Closes a motor can and carries what lies at its rear. Datum: the step in the can's mouth; rearward positive, mm.
- Can: 58.4 bore from 0 to 2.5, where its rim is rolled in to 52.6 and staked at eight places; 56.2 sealing bore from 0 to -4.7.
- Bearing: 22 across, -2.2 to 4.8, free to slide, with a 1.8 high wave washer behind it pushing 50 N.
- Brush plate: 2 thick, rear face at -4.2, five 2.1 holes evenly spaced on 25.4 radius, one straight above the axis.
- Two terminals, 6.3 x 0.8 x 31, 9 apart, 15.5 below the axis, from -13.2 to 17.8.
- Harness plug: sealing mouth 23.5 x 10.5 at 24.8, latched, one way round only.
- A 4 mm hex key enters on the axis through an 8 mm opening, plugged later.
- Room to 35 behind the datum.
- -40 to 140 °C, IP67.
- 100,000 a year.

So many functions on one wall favour a moulding. PPS-GF40 takes the heat, and moulding it round the terminals locks them in place without another joint.

The main walls are 2.2 mm with 1° of draft. The register, gland and bearing seat are turned afterwards, because they need closer fits than the rest. The register is 58.38 mm across and fills the 2.5 mm between step and rim, with pockets for the eight stakes. The gland is 53 mm across and 2.6 wide. In the 56.2 mm bore it squeezes a 2 mm O-ring by 20%.

The bearing slides in a 22.01 mm boss, braced by five ribs. A thicker wall grips the terminals where a sixth would stand.

Five pegs hold the brush plate under heads formed by hot staking. The shroud is 16 mm long, with a latch ramp outside and an off-centre rib inside that stops a reversed plug. The rib ends 4 mm short of the mouth, leaving a smooth band for the plug's seal.

The model, in CadQuery:

```python
"""Rear cover. Its flat rear face lies at z = 0 and z runs forward, into the motor: the brief's datum is at z = 8.8.

Constants ending in _Z are stations from the motor's mounting face, also positive forward.
"""

from math import radians, sin, tan
import cadquery as cq

CAN_R = 30
END_Z = -87.5
MOUTH_R, MOUTH_Z, RIM_R, RIM_BEND = 29.2, -84.2, 26.3, 0.8  # the cover lies between this step and the rolled rim
BORE_R = 28.1
RIM_T = CAN_R - MOUTH_R
STAKES, STAKE_W, STAKE = 8, 4, 0.8  # staked from the rim into the cover
REAR_BEARING, REAR_Z = (8, 22, 7), -89  # ISO 15 size 608; floating
JOURNAL_Z = REAR_Z + REAR_BEARING[2]
PLATE_T = 2
PLATE_Z = -80
CHOKE_WIRE = 2.24
CHOKE_LEAD_AT = 17
COVER_R, COVER_Z = 25.5, -93
COVER_WALL, BOSS_WALL, BOSS_LEAD, RIB_T, RIB_H, RIB_R, DRAFT = 2.2, 1.6, 0.4, 1.3, 5, 0.5, 1
GLAND_R = BORE_R - 1.6
GLAND_W = 2.6
GLAND_Z = MOUTH_Z + 0.5
REGISTER_R, BOSS_R = MOUTH_R - 0.01, REAR_BEARING[1] / 2 + 0.005  # slip fits in the can and on the bearing
LAND_R, REGISTER_CHAMFER = BORE_R - 0.08, 0.15
PEGS = 5
PEG_D = 1.8
PEG_AT = GLAND_R - COVER_WALL / 2
PEG_HEAD = (3.2, 0.8)
KEY_HOLE, DOME_R, DOME_H = 8, 7.5, 2
BLADE_W, BLADE_T, BLADE_L, BLADE_OUT = 6.3, 0.8, 31, 9  # ISO 8092-1 tab 6.3 x 0.8
BLADE_SPAN, BLADE_Y, BLADE_POINT = 9, (BLADE_T + CHOKE_WIRE) / 2 - CHOKE_LEAD_AT, 1
BLADE_HOLES = ((4, 1.65), (12, 2))  # from the point, across: the plug's detent, the anchor in the cover
SHROUD_W, SHROUD_H, SHROUD_R, SHROUD_L, SHROUD_WALL = 26.5, 13.5, 6, 16, 1.5
CODING_X, CODING_H, SEAL_BAND = 4, 2, 4  # a rib up to the smooth band stops a reversed plug 3 short of the blades
LATCH_W, LATCH_H, LATCH_AT, LATCH_RAMP = 3, 1.2, 9, 3.5


def half_section(*corners):
    """A section to revolve about z, through corners (radius, station) or (radius, station, fillet)."""
    section = cq.Workplane("XZ").moveTo(*corners[0][:2])
    for before, corner, after in zip(corners, corners[1:], corners[2:] + corners[:1]):
        if len(corner) == 2:
            section = section.lineTo(*corner)
            continue
        r = corner[2]
        point = cq.Vector(*corner[:2])
        u = (cq.Vector(*before[:2]) - point).normalized()
        v = (cq.Vector(*after[:2]) - point).normalized()
        half = u.getAngle(v) / 2
        start, end = point + u * (r / tan(half)), point + v * (r / tan(half))
        middle = point + (u + v).normalized() * (r / sin(half) - r)
        section = section.lineTo(start.x, start.y).threePointArc((middle.x, middle.y), (end.x, end.y))
    return section.close()


def rounded_rect(width, height, radius):
    return cq.Sketch().rect(width, height).vertices().fillet(radius)


def make_terminal():
    """A blade standing on its point."""
    blade = (
        cq.Workplane("XZ")
        .center(0, BLADE_L / 2)
        .rect(BLADE_W, BLADE_L)
        .extrude(BLADE_T)
        .edges("|Y and <Z")
        .chamfer(BLADE_POINT)
    )
    for z, d in BLADE_HOLES:
        blade = blade.cut(cq.Workplane("XZ").center(0, z).circle(d / 2).extrude(BLADE_T))
    return blade


slope = tan(radians(DRAFT))
back, seat, gland, boss, face = (z - COVER_Z for z in (END_Z + RIM_T, MOUTH_Z, GLAND_Z, JOURNAL_Z, PLATE_Z))
drum, inner, floor = COVER_R + back * slope, GLAND_R - COVER_WALL, COVER_WALL - DOME_H
cover = half_section(
    (KEY_HOLE / 2, -DOME_H), (DOME_R - 0.1, -DOME_H, 0.8), (DOME_R, 0, RIB_R), (COVER_R, 0, 1), (drum, back, 0.5),
    (REGISTER_R, back, RIM_BEND), (REGISTER_R, seat - REGISTER_CHAMFER), (REGISTER_R - REGISTER_CHAMFER, seat), (LAND_R, seat, 0.2),
    (LAND_R, gland), (GLAND_R, gland), (GLAND_R, gland + GLAND_W), (LAND_R, gland + GLAND_W), (LAND_R, face), (inner, face),
    (inner - (face - seat) * slope, seat, 0.4), (drum - COVER_WALL, seat, 0.4), (COVER_R - COVER_WALL, COVER_WALL, 0.8),
    (BOSS_R + BOSS_WALL, COVER_WALL, 0.6), (BOSS_R + BOSS_WALL - boss * slope, boss), (BOSS_R + BOSS_LEAD, boss),
    (BOSS_R, boss - BOSS_LEAD), (BOSS_R, COVER_WALL), (DOME_R - BOSS_WALL, COVER_WALL, 1.2),
    (DOME_R - BOSS_WALL - 0.1, floor, 0.6), (KEY_HOLE / 2, floor),
).revolve(360, (0, 0, 0), (0, 1, 0))

# Pockets for the rim's stakes
cover = cover.cut(
    cq.Workplane("XY", origin=(0, 0, back))
    .polarArray(RIM_R + STAKE, 0, 360, STAKES)
    .rect(2 * STAKE, STAKE_W)
    .extrude(STAKE)
)

# Five ribs brace the bearing's boss; in place of the sixth, a wall carries the blades
cover = cover.union(
    cq.Workplane("XY", origin=(0, 0, COVER_WALL))
    .polarArray((BOSS_R + COVER_R) / 2, -30, 60, 5, fill=False)
    .rect(COVER_R - BOSS_R - 2, RIB_T)
    .extrude(RIB_H, taper=DRAFT)
)


def at_rib_root(edge):
    """The straight feet of the ribs on the floor, and the arcs where their tops meet the walls."""
    z, straight = edge.Center().z, edge.geomType() == "LINE"
    return abs(z - COVER_WALL) < 0.01 and straight or abs(z - COVER_WALL - RIB_H) < 0.01 and not straight


cover = cover.edges().filter(at_rib_root).fillet(RIB_R)
cover = cover.union(
    cq.Workplane("XY", origin=(0, BLADE_Y, COVER_WALL))
    .placeSketch(rounded_rect(BLADE_SPAN + BLADE_W + 3, BLADE_T + 2.2, 1))
    .extrude(RIB_H, taper=DRAFT)
)

# Pegs, staked over the plate
cover = cover.union(
    cq.Workplane("XY", origin=(0, 0, face))
    .polarArray(PEG_AT, 90, 360, PEGS)
    .circle(PEG_D / 2)
    .extrude(PLATE_T, taper=DRAFT / 2)
)
cover = cover.union(
    cq.Workplane("XY", origin=(0, 0, face + PLATE_T))
    .polarArray(PEG_AT, 90, 360, PEGS)
    .circle(PEG_HEAD[0] / 2)
    .extrude(PEG_HEAD[1])
)

# Plug shroud with its coding rib and latch ramp
behind = cq.Plane(origin=(0, BLADE_Y, 0), xDir=(1, 0, 0), normal=(0, 0, -1))
cover = cover.union(
    cq.Workplane(behind)
    .placeSketch(rounded_rect(SHROUD_W, SHROUD_H, SHROUD_R))
    .extrude(SHROUD_L, taper=DRAFT)
)
cover = cover.cut(
    cq.Workplane("XY", origin=(0, BLADE_Y, -SHROUD_L))
    .placeSketch(rounded_rect(SHROUD_W - 2 * SHROUD_WALL, SHROUD_H - 2 * SHROUD_WALL, SHROUD_R - SHROUD_WALL))
    .extrude(SHROUD_L, taper=DRAFT)
)
cover = cover.edges(
    cq.selectors.BoxSelector((-COVER_R, -COVER_R, -0.1), (COVER_R, -KEY_HOLE / 2, 0.1))
).fillet(RIB_R)
coding_l = CODING_H + SHROUD_WALL / 2
cover = cover.union(
    cq.Workplane(behind)
    .moveTo(CODING_X, SHROUD_WALL - SHROUD_H / 2 + CODING_H - coding_l / 2)
    .rect(SHROUD_WALL, coding_l)
    .extrude(SHROUD_L - SEAL_BAND, taper=DRAFT)
)
cover = cover.union(
    cq.Workplane("YZ", origin=(0, BLADE_Y - SHROUD_H / 2, -LATCH_AT))
    .polyline([(0.5, 0), (-LATCH_H, 0), (-LATCH_H, -1), (0.5, -1 - LATCH_RAMP)])
    .close()
    .extrude(LATCH_W / 2, both=True)
)
for side in (1, -1):
    cover = cover.cut(make_terminal().translate((side * BLADE_SPAN / 2, BLADE_Y + BLADE_T / 2, -BLADE_OUT)))

result = cover
```
